Design the central member of an auger that hangs 2 m deep in grain and is held only at its top.

- Overall, from the tip's point to the end of the drive journal, the auger is 2,000 mm long. The pointed tip adds 30 mm below this part, the journal's nose 10 mm above it.
- The journal is a steel bush with a bore of 31.8 H7. It grips the upper 66 mm for good, and no weld is allowed there.
- An M10 bolt crosses journal and core 28 mm below the core's upper end.
- Bought flighting with a bore for 32 mm is slid over it. It is stitch-welded to the core over the lowest 650 mm only, with the toes dressed, and its upper end is welded to the journal's skirt, which hangs 40 mm below the grip and clear of the core. No weld or arc strike may touch the core between them.
- Torque: 41 Nm running, 100 Nm at the start. Grain pulls down with 800 N.
- Sideways: 75 N at the tip while it digs in, reversing at every turn, at 490 rpm.
- The auger is carried by hand, so mass counts.
- 200 a year.

Bending governs. The journal's grip begins 1,924 mm from the point, so 75 N makes 144 Nm there, reversing 490 times a minute.

A tube puts its steel where bending needs it. Precision tube of S355, 32 x 4 mm, sees 66 MPa at that place and weighs 5.4 kg. A solid bar of the same diameter would weigh over 12 kg and be only half as strong again.

The tube is sawn to 1,960 mm, which is what tip and nose leave of the 2,000 mm. It runs into the journal in one piece, since any joint near the top would sit at the highest stress. The flighting's stitches stay low for the same reason: at the highest, 680 mm from the point, 51 Nm swings the stress over 46 MPa, and a dressed weld bears 58 for good. At the journal it would see 131.

The upper 67 mm is ground to 31.86 h6, 1 mm longer than the grip. In the 31.8 H7 bore that gives 0.02 to 0.06 mm of interference, so the heated bush shrinks on without a weld.

A 10.5 mm cross hole, 28 mm from the end, clears the M10 bolt. It lies inside the journal, which shares the load there.

The part in CadQuery (millimetres):

```python
"""Auger core. Its lower end is z = 0. The cross bolt passes through it and the journal."""

import cadquery as cq

SLEEVE_D = 52
JOURNAL_L = 72
CROSS_D = 10.5
CROSS_AT = 34  # above the top of the journal's collar
NOSE_L = 10
COLLAR_H = 4
AUGER_L = 2000  # one of a range from 1.5 to 4 m, which the same drive takes in turn
CORE_D = 32
CORE_T = 4
CORE_BORE = CORE_D - 2 * CORE_T
JOURNAL_BORE = 31.8  # H7, shrunk on the core's ground end
CORE_SEAT_D = JOURNAL_BORE + 0.06  # ground to h6, which makes the fit H7/s6
CORE_IN = JOURNAL_L - NOSE_L  # above the top of the journal's collar
CORE_SEAT_L = CORE_IN + COLLAR_H + 1
TIP_L = 30
CORE_L = AUGER_L - NOSE_L - TIP_L

seat = CORE_L - CORE_SEAT_L
cross = (
    cq.Workplane("XZ", origin=(0, 0, CORE_L - CORE_IN + CROSS_AT))
    .circle(CROSS_D / 2)
    .extrude(SLEEVE_D, both=True)
)
core = (
    cq.Workplane("XY")
    .circle(CORE_D / 2)
    .extrude(seat)
    .faces(">Z")
    .workplane()
    .circle(CORE_SEAT_D / 2)
    .extrude(CORE_SEAT_L)
    .faces(">Z")
    .workplane()
    .hole(CORE_BORE)
    .cut(cross)
)

result = core
```
